The sheet hood of an equipment cabinet has a gap in one side, between its end walls. This part closes the gap, joins the rear wall to the roof, and holds the hood down.

Datum: deck surface, middle of the gap, in the plane of the walls' inner faces.

- The walls' edges lie 68 mm either side of the middle; the rear one's inner face may be welded to, up to 25 mm from the edge, while the front wall must come off.
- The roof's side ends 556 mm above the deck, with its inner face in the same plane up to 560 mm, where the roof's bend starts.
- Two M5 threads in the deck frame, ±62 mm from the middle and 22 mm inward, are reached from inside the cabinet.
- The hood weighs about 20 kg; the vehicle brakes at 1.8 m/s².
- Welds mustn't show outside.
- Required: 60 a year.

One L-shaped sheet does all three jobs. It lies behind the walls and laps each by 14 mm, so the stitch welds to the rear one sit inside and the outside shows only a shallow recess. That makes it 164 mm wide. Its top rises 559 mm above the deck, 3 mm past the roof's edge, and so backs that seam too.

The material is 2 mm S235, laser cut with a single bend. It welds to the steel hood and takes the same powder coat.

At the bottom a foot turns 30 mm inward and rests on the deck. Two 6.6 mm holes let the M5 screws float by 0.8 mm each way, because a welded hood won't land exactly on its threads. Braking asks only 20 x 1.8 = 36 N of the whole hood, so two screws here are ample. With the foot inside, no fastener shows.

The part in CadQuery (millimetres):

```python
"""Cabinet side strip. It lies behind the walls' returns; y = 0 is its lower edge."""

import cadquery as cq

CLEAR = {3: 3.4, 4: 4.5, 5: 5.5, 6: 6.6, 8: 9, 10: 11}
WIDTH = 700
DECK = 290  # above the floor
SKIN = 2
TUBE = 40
RAIL_Y = WIDTH / 2 - SKIN - TUBE / 2
UPPER_RAIL_Y = RAIL_Y - 2  # middle of the deck frame's rail, which has the M5 threads
EAVES = DECK + 556
STRIP_X = (-460, -324)
STRIP_LAP = 14
STRIP_FOOT, STRIP_SCREW_XS = 30, (-454, -330)  # the hood is screwed down from inside

height = EAVES + 3 - DECK

strip = (
    cq.Workplane("YZ")
    .polyline([(0, 0), (height, 0), (height, -SKIN), (SKIN, -SKIN), (SKIN, -STRIP_FOOT), (0, -STRIP_FOOT)])
    .close()
    .extrude((STRIP_X[1] - STRIP_X[0]) / 2 + STRIP_LAP, both=True)
)
strip = strip.edges("|X and <Y and >Z").fillet(2 * SKIN)
strip = strip.edges(cq.selectors.NearestToPointSelector((0, SKIN, -SKIN))).fillet(SKIN)

screw_holes = (
    cq.Workplane("XZ", origin=(0, SKIN, UPPER_RAIL_Y + SKIN - WIDTH / 2))
    .pushPoints([(x - sum(STRIP_X) / 2, 0) for x in STRIP_SCREW_XS])
    .circle(CLEAR[6] / 2)
    .extrude(SKIN)
)

result = strip.cut(screw_holes)
```
